- Carries a machine's electrical devices, about 12.5 kg, wired on the bench and then fitted as a unit.
- Datum: u to the right from the cabinet's centre, z up from its floor.
- Room: 608 wide between side members; z 0 to 670. On the way in, a gland plate welded to the right one stands 6.35 into this room at z 20 to 144; its cable gland, 29 long, is fitted after this part.
- Two painted crossbars behind it have M6 threads at u ±283, z 144 and 532.
- Rails at z 105 and 282, and wiring ducts at z 27, 184 and 380: each two M4, at u ±200. An upright duct: M4 at u -256, z 42 and 442.
- Drives centred on z 529: one at u -150 with four M4 (±63, ±86); four at u -25, 35, 95 and 155 with two each (±78); one at u 210 with two (±53).
- Drives and cable screens need a good earth through this part.
- Dry cabinet air; 40 a year.

The devices are light, but they need many threads and a conducting face. I use a flat 2.66 mm sheet of DC01, laser-cut and zinc plated. Paint would insulate the drives; zinc protects the steel and still conducts.

Only four screws in painted crossbars join the plate to the frame, and that is no dependable earth. So it has an earth terminal of its own: a 6.6 mm hole at u -256, z 580, above the upright duct, takes an M6 earth screw with toothed washers and a nut. The screw is put in from behind on the bench; its head, 4 mm high, has room there, as the crossbars hold the plate 12.7 mm off the wall. I ask the wiring's designer for a 4 mm² wire with a ring lug from this screw, through the upright duct, to the cabinet's earth terminals.

The thickness comes from the M4 threads: 2.66 mm at a pitch of 0.7 gives almost four turns. That holds devices of up to a few kilograms without nuts behind, which nobody could reach once the plate is in place. There are 26 such threads, twelve for rails and ducts and fourteen for the drives.

The plate is 590 x 620 mm, from z 7 to 627, with 9 mm free at each side so that it goes in fully wired. Past the gland plate only 304 - 6.35 - 295 = 2.65 mm is left, so it is guided in there, and the gland must be out whenever the plate goes in or comes out. It weighs 0.366 × 2.66 × 7.85 = 7.6 kg, about 20 kg with its devices. Four 7 mm holes take the M6 screws, with 0.5 mm of play for crossbars that are welded in.

CAD program (CadQuery, mm):

```python
"""Mounting plate. x is the brief's u; y = 0 is the plate's lower edge, at the brief's z 7, and the devices' face is z = 0.
The heights below are counted from the machine's floor, 1378 under the cabinet's."""

import cadquery as cq

MOUNTING_HALF, MOUNTING_Z, MOUNTING_TOP, MOUNTING_T, BAR_ZS = 295, 1385, 2005, 2.66, (1522, 1910)
MOUNTING_SCREWS = [(u, v) for u in (-283, 283) for v in BAR_ZS]
ROW_L = 470
ROW_SCREWS = [(-200, 0), (200, 0)]
DUCT_W = 40
DUCT_ZS = (1405, 1562, 1758)
UPRIGHT_X = 256
EARTH_AT, EARTH_HOLE = (-UPRIGHT_X, 1958), 6.6  # for the M6 earth screw, above the upright duct
ROWS = {
    1483: ("Mains terminals", "Potential block", "Potential block", "Main breaker", "Control breaker", "Contactor", "Contactor", "Drive breaker", "Drive breaker", "Pump breaker", "Contactor"),
    1660: ("Power supply", "Potential block", "Potential block", "Safety relay", "Controller", "Extension module", "Analogue module"),
}
DRIVE_Z, DRIVES = 1907, {"Inverter": ((140, 184, 158), [-150]), "Servo drive": ((40, 168, 170), [-25, 35, 95, 155]), "Stepper drive": ((34, 118, 76), [210])}


def moved(points, x=0, y=0):
    return [(u + x, v + y) for u, v in points]


def drive_screws(w, h, d):
    return [(u, v) for u in ((7 - w / 2, w / 2 - 7) if w > 100 else (0,)) for v in (6 - h / 2, h / 2 - 6)]


def mounting_threads():
    rows = [at for z in (*DUCT_ZS, *ROWS) for at in moved(ROW_SCREWS, 0, z)]
    upright = moved([(-v, u) for u, v in ROW_SCREWS], -UPRIGHT_X, DUCT_ZS[0] + (ROW_L - DUCT_W) / 2)
    drives = [at for size, places in DRIVES.values() for u in places for at in moved(drive_screws(*size), u, DRIVE_Z)]
    return moved(rows + upright + drives, 0, -MOUNTING_Z)


plate = (
    cq.Workplane("XY")
    .moveTo(0, (MOUNTING_TOP - MOUNTING_Z) / 2)
    .rect(2 * MOUNTING_HALF, MOUNTING_TOP - MOUNTING_Z)
    .extrude(-MOUNTING_T)
    .edges("|Z")
    .fillet(5)
    .pushPoints(moved(MOUNTING_SCREWS, 0, -MOUNTING_Z))
    .hole(7)
    .pushPoints(moved([EARTH_AT], 0, -MOUNTING_Z))
    .hole(EARTH_HOLE)
    .pushPoints(mounting_threads())
    .hole(4)
)

result = plate
```
